This piece closes either end of a rack power strip and carries the bracket that bolts to the rack. The datum is the housing's end face, its front edge and mid-height; sizes are in mm.

- Housing end: 44.4 square, walls 1.5, front mouth 39 high. Screw ports of 2.3 bore lie 22.2 back and 19 above and below. Five grooves, 1.5 wide and 0.4 deep, run along the top at 8.5, 11.3, 34.6, 37.4 and 40.2 back, and five more along the underside.
- The row of modules inside ends 1.4 short of the datum, with a lip, which starts 1.1 behind the front, reaching to 0.5 short. Its length varies by about 0.6, and it must not rattle. The modules are 9 deep; behind them the end is free.
- Bracket: 2 thick, with 3.3 holes at (13, 0), (29, 0) and (21, ±12.5). It must stay square and be insulated from the housing.
- All screws are 2.9 x 13, with 5.5 heads.
- Up to 12 between housing and bracket.
- Load: 250 N along the strip.
- 60,000 a year, one shape for both ends.

Insulation between bracket and housing calls for plastic, and 60,000 a year pays for a mould: ABS V0, hollow, with 2 mm outer walls and 10.5 long.

Two notches, 6.6 wide for the 5.5 heads, go down to a 3.5 floor. The housing screws therefore reach 13 - 3.5 = 9.5 into their ports. The bracket's screws enter blind bosses with 1.6 of plastic beyond the pilot, so they never touch the housing. Two pips of 3.2 fill the bracket's outer holes and keep it square.

Cross ribs reach 1 into the housing and locate the cap with about 0.3 above and below. A nose between the lips covers the end of the row.

For the row's scatter there are two pointed ribs, moulded 1.1 high and pressed down to 0.5 at assembly. The program draws them pressed; the mould must be cut for 1.1. Webs behind them carry the push to the back of the cap. How well the ribs hold the row is to be tested.

The part in CadQuery (millimetres):

```python
"""End cap."""

import cadquery as cq

LAP, LAP_T, LAP_PLAY = 1, 1, 0.1
CAP_NOSE, END_SEAM = 1, 0.4
HEIGHT = 44.4
DEPTH = 44.4
MOUTH = 39                                    # between the front lips
FLUTES, FLUTE_W, FLUTE_D = (8.5, 11.3, 34.6, 37.4, 40.2), 1.5, 0.4     # the same on the underside
SKIN = 1.5
PORT_D = 2.3
CAP_SCREWS = [(DEPTH / 2, side * (HEIGHT / 2 - 3.2)) for side in (1, -1)]
SCREW_L = 13
DRAFT = 0.5
ROOT_R = 0.4
WALL, RIB, FACE_T = 1.6, 1.2, 2
FACE_H = MOUTH - 0.5
CAP_L = 10.5
NOTCH_W, NOTCH_FLOOR = 6.6, 3.5               # a second notch in the underside
CRUSH_RIB = (3, 1)
CRUSH_SPAN = 29
CRUSH_TAPER = 20
CRUSHED_H = CAP_NOSE + END_SEAM - LAP + LAP_PLAY
EAR_T = 2
EAR_SCREWS, CLEAR_D = [(13, 0), (29, 0)], 3.3
EAR_PIPS, PIP_D, PIP_H = [(21, side * 12.5) for side in (1, -1)], 3.2, 1.5    # set the ear square and take the torque of the cords
EAR_BOSS_D, EAR_PILOT_L = 6, SCREW_L - EAR_T + 0.7   # blind, so that the ears are insulated and need no earth lead


def at(depth):
    return cq.Workplane("XY", origin=(0, 0, depth))


def cones(depth, points, bottom_r, top_r, height):
    """Upright cones that stand at one depth."""
    cone = cq.Solid.makeCone(bottom_r, top_r, height)
    return at(depth).pushPoints(points).eachpoint(lambda loc: cone.moved(loc), True)


def flutes():
    return (
        cq.Sketch()
        .push([(x, side * HEIGHT / 2) for x in FLUTES for side in (1, -1)])
        .rect(FLUTE_W, 2 * FLUTE_D)
        .reset()
        .vertices()
        .fillet(0.3)
    )


crush_h = CRUSHED_H                           # as pressed at assembly; the mould needs 1.1

floor = CAP_L - FACE_T
outline = cq.Sketch().rect(DEPTH, HEIGHT).vertices().fillet(0.5)
cap = (
    cq.Workplane("XY", origin=(DEPTH / 2, 0, 0))
    .placeSketch(outline)
    .extrude(CAP_L, taper=DRAFT)
    .faces(">Z")
    .edges()
    .fillet(0.3)
)
cap = cap.cut(at(CAP_L).placeSketch(flutes()).extrude(-CAP_L, taper=DRAFT))

# hollow
hollow = (
    cq.Sketch()
    .push([(DEPTH / 2, 0)])
    .rect(DEPTH - 2 * FACE_T, HEIGHT - 2 * FACE_T)
    .reset()
    .push(CAP_SCREWS)
    .circle(NOTCH_W / 2 + WALL, mode="s")
    .reset()
    .clean()
    .vertices(">Y or <Y")
    .fillet(1)
)
cap = cap.cut(
    at(0)
    .placeSketch(hollow)
    .extrude(floor, taper=DRAFT)
    .faces(">Z")
    .edges()
    .fillet(2 * ROOT_R)
)

# notches for the screws into the housing
cap = cap.cut(
    at(CAP_L)
    .pushPoints([(x, y + NOTCH_W / 2 * y / abs(y)) for x, y in CAP_SCREWS])
    .slot2D(2 * NOTCH_W, NOTCH_W, 90)
    .extrude(NOTCH_FLOOR - CAP_L, taper=DRAFT)
)
cap = cap.cut(at(-1).pushPoints(CAP_SCREWS).circle(CLEAR_D / 2).extrude(NOTCH_FLOOR + 2))

# ribs, whose ends locate in the housing, and bosses for the ear
cap = cap.union(
    at(floor)
    .pushPoints(EAR_SCREWS)
    .rect(RIB, HEIGHT - 2 * SKIN - 0.4)
    .extrude(-floor - CAP_NOSE, taper=DRAFT)
)
boss_l = EAR_PILOT_L + WALL - FACE_T
cap = cap.union(cones(floor - boss_l, EAR_SCREWS, EAR_BOSS_D / 2 - 0.15, EAR_BOSS_D / 2, boss_l))
cap = cap.cut(cones(CAP_L - EAR_PILOT_L, EAR_SCREWS, PORT_D / 2 - 0.06, PORT_D / 2 + 0.06, EAR_PILOT_L))
cap = cap.union(cones(CAP_L, EAR_PIPS, PIP_D / 2, PIP_D / 2 - 0.15, PIP_H))

# nose between the lips, which laps over the end of the row
cap = cap.union(at(-CAP_NOSE).box(LAP_T, FACE_H, CAP_NOSE, centered=(False, True, False)))

# crush ribs, and the webs that take their push back to the screws
cap = cap.union(
    at(0)
    .pushPoints([(DEPTH / 2, side * CRUSH_SPAN / 2) for side in (1, -1)])
    .rect(DEPTH - FACE_T, CRUSH_RIB[1])
    .extrude(floor, taper=-DRAFT)
)
cap = cap.union(
    at(0)
    .pushPoints([(FACE_T, side * CRUSH_SPAN / 2) for side in (1, -1)])
    .rect(*CRUSH_RIB)
    .extrude(-crush_h, taper=CRUSH_TAPER)
)

result = cap
```
